The cutting motor of a mower sits in a cup that slides up and down through the hull. The gap round the cup must stay watertight at every height. Datum: the hull's flat roof above the gap, heights downward.

1. The cup is round, Ø60 at its foot with 1° of draft. Its foot travels from 35 to 70 mm below the roof. A 3.6 mm tie can go round it.
2. At the top a screwed ring clamps the part against the roof. Its bore is Ø101, its land lies 1.6 mm below the roof, and a groove 1.3 mm deep runs in the land from Ø104.6 to Ø108.8.
3. The hollow round it is Ø128.
4. It moves at 2 mm/s and should barely load the lift.
5. Hose jets, clippings, sun and frost.
6. One per machine, 40,000 a year.

A sliding lip seal would scrape over clippings and a drafted wall. A folding sleeve has no sliding contact, so I choose bellows of EPDM with a wall of 1.3 mm.

The folds run between inside radii of 35 and 48 mm. Outside, the crests reach 49.3 mm and clear the ring's bore by 1.2 mm. Along the wall they measure about 85 mm. At the lowest setting the straight distance is only about 62 mm, so the rubber unfolds without being stretched and hardly pulls on the lift.

The lower cuff has a radius of 29.7 mm, slightly less than the cup's, and is tall enough for the tie. The flange on top is 2 mm thick and squeezed to 1.6. A bead under its edge drops into the ring's groove, so it can't creep inward out of the clamp. The part is pressed between two halves round a core and stretched off it.

The model, in FreeCAD:

```python
"""Bellows."""

import FreeCAD as App
import Part
from FreeCAD import Vector

SIDES = (-1, 1)
CUT_HEIGHT = 40
CUP_Z = (28, 128)
CUP_R = 30
DOME_Z = 118
BELLOWS_R = (35, 48)  # valleys, crests
BELLOWS_WALL = 1.3
BELLOWS_FLANGE = (54, 2, 1.6)  # radius; thickness free and squeezed
BELLOWS_BEAD = (1.6, 1)  # under the flange's edge: width, height


def grown(line, by):
    """The line (radius, z), which runs upward and is upright at its ends, moved outward by so much."""
    normals = [Vector(b[1] - a[1], 0, a[0] - b[0]).normalize() for a, b in zip(line, line[1:])]
    moved = []
    for (r, z), first, second in zip(line, normals[:1] + normals, normals + normals[-1:]):
        q = Vector(r, 0, z) + (first + second) * (by / (1 + first.dot(second)))
        moved.append((q.x, q.z))
    return moved


def section(points):
    """A face through (radius, z) for a revolve about z."""
    spots = [Vector(r, 0, z) for r, z in points]
    return Part.Face(Part.makePolygon(spots + spots[:1]))


def make_bellows():
    """z runs up from the ground, and the hull's roof lies at z = 118. The cup's foot is drawn 50 mm below the roof, and the flange unsqueezed. The bead of the flange lies in a groove of the ring."""
    (valley, crest), (rim, free, squeezed), (bead, deep) = BELLOWS_R, BELLOWS_FLANGE, BELLOWS_BEAD
    low, cup = CUT_HEIGHT + CUP_Z[0] + 1, CUP_R - 0.3
    under = DOME_Z - (free + squeezed) / 2
    step = (under - low - 9) / 5
    folds = [(crest if k % 2 else valley, low + 7.5 + k * step + way * (0.7 if k % 2 else 1.5)) for k in range(1, 5) for way in SIDES]
    inner = [(cup, low), (cup, low + 7.5), *folds, (crest, under - 1), (crest, under + free)]
    outer = grown(inner, BELLOWS_WALL)
    flange = [
        (rim, under + free),
        (rim, under - deep),
        (rim - bead, under - deep),
        (rim - bead, under),
        (crest + BELLOWS_WALL, under),
    ]
    profile = section(inner + flange + outer[-2::-1])
    return profile.revolve(Vector(0, 0, 0), Vector(0, 0, 1), 360)


result = make_bellows()
Part.show(result)
```
